A ball nut pushes a carriage through this bracket, with up to 2,080 N either way. Take x from the face that seats the nut's flange, and y and z from the screw's axis. The nut's body is 28 mm in diameter and 47 long; its flange has M5 screws at 45 degrees on a 38 circle, and it must be able to centre itself on the screw before they are tightened. The carriage lies on top at z 24.5, with M5 screws at (7, 0), (30, ±13) and (41, 0) and 4 mm dowels at (20, −13) and (41, 13). Grease arrives by an M6 pipe from +y at x 21, z 16.5, and enters the flange at y 7.3, z 17.6, sealed by an O-ring of 4 mm bore and 1 mm cord. The channel is 41 wide, and cable clips pass 21 below the axis. 600 a year.

The flange's seat has to be square to the bore and the top face, and the bore parallel to the top face, so I mill a block of 6061-T6, 40 mm wide and 47 long, which leaves room for the last screw and dowel at x 41. It reaches 19 mm below the axis and clears the clips.

The bore is 28.5 mm, 0.25 all round the nut. The flange can therefore settle where the screw wants it, and only then is it tightened; a close fit would bend the screw at every pass.

Thrust goes into the carriage through the two dowels, at 2,080 / (2 × 12.6) = 83 MPa, so the top screws take no shear. They do hold the bracket against tilting: the thrust acts 24.5 mm below the joint, which makes 51 N m and pulls at most 0.9 kN on one screw, the one at x 7. A tightened M5 clamps with about 5 kN, so the joint stays shut. The screws' threads stop after 9.5 mm, just above the bore; on the centreline the tap drill breaks into it.

The grease passes inside the block: the M6 hole from the side meets a 3 mm hole drilled 22 deep from the flange's seat. A recess 6.2 mm wide and 0.75 deep squeezes the O-ring by a quarter.

The model, in CadQuery:

```python
"""Nut bracket. Its origin lies on the screw's axis, in the face that seats the nut's flange."""

import math
import cadquery as cq

TAP_DRILL = {5: 4.2, 6: 5}
DRILL_PAST = 3  # a tap drill goes so far past the thread
REAM_STOCK, REAM_PAST = 0.2, 1  # the drill before a reamer is so much smaller, and goes so far past it
LEAD_IN = 0.5  # chamfer at the nut's bore and the dowel holes
AXIS_Z = 37  # height of the screw's axis in the whole module; ROOF_Z and NIPPLE_Z count from the same zero
BAR_CHAMFER = 1
ROOF_Z = 61.5
DOWEL_PRESS = 0.02
NUT_L = 47
NUT_BORE = 28.5  # the nut centres itself on the screw before its flange is tightened
NUT_CIRCLE = 38
NUT_PORT, GREASE_WAY = 22.5, 3  # the port lies on the bolt circle, so many degrees from straight above the axis toward +y; the way's bore
NUT_X = -17  # the flange's seat, from the carriage's middle
BRACKET_W, BRACKET_UNDER = 40, 19
BRACKET_SCREWS = [(7, 0), (30, -13), (30, 13), (41, 0)]
BRACKET_DOWELS, BRACKET_DOWEL = [(20, -13), (41, 13)], (4, 12)  # ISO 2338; they pass the thrust to the carriage
BRACKET_THREAD, FLANGE_THREAD = 9.5, 12
NIPPLE_M = 6
NIPPLE_THREAD = 10
NIPPLE_X, NIPPLE_Z = 4, 53.5  # from the carriage's middle; high
PORT_RECESS = (6.2, 0.75)
GREASE_PORT = (NUT_CIRCLE / 2 * math.cos(math.radians(NUT_PORT)), NUT_CIRCLE / 2 * math.sin(math.radians(NUT_PORT)))  # (z, y) from the screw's axis
NIPPLE_PORT = (NIPPLE_X - NUT_X, BRACKET_W / 2, NIPPLE_Z - AXIS_Z)  # on the bracket
GREASE_WAY_L = NIPPLE_PORT[0] + 1

SEAT = cq.Workplane("ZY")  # looks toward -x; its places are (z, y)
ROOF = cq.Workplane("XY", origin=(0, 0, ROOF_Z - AXIS_Z))
SIDE = cq.Workplane("ZX", origin=NIPPLE_PORT)  # looks toward +y


def tapped_hole(places, m, deep):
    """A blind thread at each place, and its tap drill's hole beyond it."""
    return places.cboreHole(TAP_DRILL[m], m, deep, deep + DRILL_PAST)


def reamed_hole(part, points, d, deep):
    """Blind dowel holes with their lead-in, and their drill's hole beyond them."""
    part = part.pushPoints(points).cskHole(d, d + 2 * LEAD_IN, 90, deep)
    return part.pushPoints(points).hole(round(d) - REAM_STOCK, deep + REAM_PAST)


bracket = (
    cq.Workplane("XY", origin=(0, 0, -BRACKET_UNDER))
    .box(NUT_L, BRACKET_W, ROOF_Z - AXIS_Z + BRACKET_UNDER, centered=(False, True, False))
    .edges("|X")
    .chamfer(BAR_CHAMFER)
)

bracket = (
    bracket.copyWorkplane(SEAT)
    .pushPoints([(0, 0)])
    .cskHole(NUT_BORE, NUT_BORE + 2 * LEAD_IN, 90, NUT_L)
)
bracket = tapped_hole(bracket.polarArray(NUT_CIRCLE / 2, 45, 360, 4), 5, FLANGE_THREAD)

bracket = tapped_hole(bracket.copyWorkplane(ROOF).pushPoints(BRACKET_SCREWS), 5, BRACKET_THREAD)
bracket = reamed_hole(bracket, BRACKET_DOWELS, BRACKET_DOWEL[0] - DOWEL_PRESS, BRACKET_DOWEL[1] / 2)

# the grease goes in at the side, and out at the flange's seat
bracket = tapped_hole(bracket.copyWorkplane(SIDE).pushPoints([(0, 0)]), NIPPLE_M, NIPPLE_THREAD)
bracket = (
    bracket.copyWorkplane(SEAT)
    .pushPoints([GREASE_PORT])
    .cboreHole(GREASE_WAY, PORT_RECESS[0], PORT_RECESS[1], GREASE_WAY_L)
)

result = bracket
```
